The slitting rolls of a noodle machine run between two end blocks, each with a 2 mm guide plate on its inner face. Something must hold the plates apart on the rear M8 rod, so that the rolls turn freely with little end play.

- The inner faces of the end blocks must stand 162.4 mm apart. The rolls measure 162.0 mm between shoulders.
- The rod is 8 mm across and passes through both plates. An M8 nut clamps the stack from outside.
- A comb holder runs parallel to the rod, with its nearest face 8.7 mm from the rod's axis.
- Noodles fall close by. The cassette is wiped and oiled, never washed.
- One per machine, 20,000 a year.

The length is what matters. Two 2 mm plates leave 162.4 - 4 = 158.4 mm between them. The rolls have only 0.4 mm of end play in all, so a spacer that much too short would clamp them. I therefore face both ends to length.

A tube over the rod does the job without extra threads or nuts to set. I cut it from mild steel tube and zinc plate it against rust. The 9 mm bore slides over the rod with 0.5 mm all round. The outside is 12 mm, which keeps 2.7 mm clear of the comb holder. The 1.5 mm wall has a section of about 49 mm², so each 1,000 N of clamping adds only 20 MPa.

The part in OpenSCAD (millimetres):

```openscad
// Cassette spacer. It sets the cassette's width, and with it the end play of the grooved rolls.

$fn = 96;

END_PLAY = 0.3;
PLATE_T = 2;
FRAME_X = 81.5;
SPACER_D = 12;  // the tube on the cassette's rear rod
SPACER_BORE = 9;
END_X = FRAME_X - END_PLAY;
PLATE_X = END_X - PLATE_T;
outside = SPACER_D;
bore = SPACER_BORE;
length = 2 * PLATE_X;

linear_extrude(height = length)
    difference() {
        circle(d = outside);
        circle(d = bore);
    }
```
